A round splash tub on a lapping machine has a sloping floor, so it needs this level foot between its wall and the steel deck. The tub's wall, 350 mm outside and 2 mm thick, is welded on top of it. It holds the tub down by four M6 fixings through 8.5 mm deck holes on a 320 mm circle, at 0, 90, 180 and 270°, plus an M6 earth point at 240° on that circle. Two 25 mm pipes with welds round them pass down 155 mm from the centre, at 70 and 110°. Three 22 mm pipes stand 130 mm from the centre. The tub weighs about 5 kg with its water, hands lean on its rim, and slurry may creep underneath. The tub must stay watertight; its floor, welded inside the wall just above this foot, holds the water. Build rate: 120 a year.

The foot has to be flat and weldable to a stainless tub. It lies under the floor and holds no water, so its openings cannot make the tub leak. I laser-cut it as a ring from 2 mm stainless 304, the same thickness as the wall, so the two weld evenly.

The outside is 350 mm, flush with the wall. The bore is 300 mm, which clears the three inner pipes by 9 mm and leaves a band 25 mm wide for the fixings.

Those are M6 studs welded to the underside, since the floor covers the ring and no screw head could be reached from above. They drop through the deck and take nuts below.

The two outer pipes would cut into the band. I give each a notch 31 mm wide, open toward the centre, which leaves 3 mm round the pipe for its weld. Outside each notch 4.5 mm of ring remains, enough to keep it in one piece until the wall stiffens it. The finished tub is passivated whole.

CAD program (build123d, mm):

```python
"""Tub base."""

from build123d import *

TUB_D = 350
TUB_T = 2
TUB_BASE_BORE = 300
SPIGOT_R, SPIGOT_ANGLE = 155, 110
SPIGOT_NOTCH = 31
OVERFLOW_ANGLE = 70
CUT = Mode.SUBTRACT


def annulus(outside, inside, plane=Plane.XY):
    with BuildSketch(plane) as sketch:
        Circle(outside / 2)
        Circle(inside / 2, mode=CUT)
    return sketch.sketch


with BuildPart() as base:
    with BuildSketch():
        add(annulus(TUB_D, TUB_BASE_BORE))
        for angle in (SPIGOT_ANGLE, OVERFLOW_ANGLE):  # notches for the two pipes and their welds
            with PolarLocations(SPIGOT_R / 2, 1, angle):
                SlotCenterToCenter(SPIGOT_R, SPIGOT_NOTCH, mode=CUT)
    extrude(amount=TUB_T)

result = base.part
```
